Operators of a tube feeder set the height of two bars by hand, without tools. Each bar end hangs on a slotted link, and a knob clamps the link to the edge of the deck.

Measured from the link's outer face:
- The knob turns an M4 × 16 hexagon screw, whose head is 7 mm across flats and 2.8 mm high.
- The link is 3.04 mm thick and 11 mm wide, with a slot 4.3 mm wide.
- Behind it the deck has a tapped M4 hole, 12.5 mm deep. The screw should enter it by at least 8 mm and not reach its bottom.
- Another screw's head, 3 mm high, comes within 9.75 mm of the knob's axis.
- The knob may stand out 14 mm.

Loads and surroundings:
- Fingers tighten it with about 0.5 N·m.
- It is shaken at about 100 Hz, at 15 to 35 °C, and may be touched by isopropanol.

We need 4,000 a year for five years.

With 20,000 pieces over five years a mould pays, and the knob can be moulded round the screw's head. The head's hexagon then takes the torque, with no glue or press fit. Glass-filled nylon is stiff enough to carry the clamping force.

The grip is a hexagon, 16 mm across flats. Its corners turn at 9.24 mm, which clears the neighbouring screw head by 0.5. The knob is 8 mm high.

A hub in the middle stands 0.5 mm proud of the rim, so only the hub presses on the link. At 0.5 N·m the screw pulls about 0.5/(0.2 × 0.004) = 625 N. Beside the slot the hub still bears on 39 mm², which makes 16 MPa.

The head lies behind 3 mm of nylon, so the screw reaches 13 mm past the knob and 10 mm into the deck. A ring-shaped core round the hub leaves a 1.4 mm rim at the flats instead of a thick lump that would sink. The sides have 1° of draft.

The part in FreeCAD (millimetres):

```python
"""Knob."""

import math

import FreeCAD as App
import Part
from FreeCAD import Vector

KNOB_AF, KNOB_H, KNOB_HUB, KNOB_CORE, KNOB_BOLT_Z, KNOB_NECK = 16, 8, 10.4, 13.2, 3, 0.5
TAPER = math.tan(math.radians(1))


def rod(d, bottom, top):
    return Part.makeCylinder(d / 2, top - bottom, Vector(0, 0, bottom))


def outline(flats, z):
    r = flats / 2 / math.cos(math.radians(30))
    angles = [math.radians(60 * i) for i in range(6)]
    points = [Vector(r * math.cos(a), r * math.sin(a), z) for a in angles]
    return Part.makePolygon(points + points[:1])


def hexagon(flats, bottom, top):
    return Part.Face(outline(flats, bottom)).extrude(Vector(0, 0, top - bottom))


def make_stud():
    return rod(4, -16, 0).fuse(hexagon(7, 0, 2.8))


top_af = KNOB_AF - 2 * (KNOB_H - KNOB_NECK) * TAPER
knob = Part.makeLoft([outline(KNOB_AF, KNOB_NECK), outline(top_af, KNOB_H)], True, True)
top_edges = [e for e in knob.Edges if e.CenterOfMass.z > KNOB_H - 0.01]
knob = knob.makeChamfer(0.6, top_edges)

# cored from the back
depth = KNOB_H - 2.5
core = Part.makeCone(KNOB_CORE / 2, KNOB_CORE / 2 - depth * TAPER, depth)
hub = Part.makeCone(KNOB_HUB / 2 - depth * TAPER, KNOB_HUB / 2, depth)
knob = knob.cut(core).fuse(hub).removeSplitter()
knob = knob.cut(make_stud().translated(Vector(0, 0, KNOB_BOLT_Z)))

result = knob
Part.show(result)
```
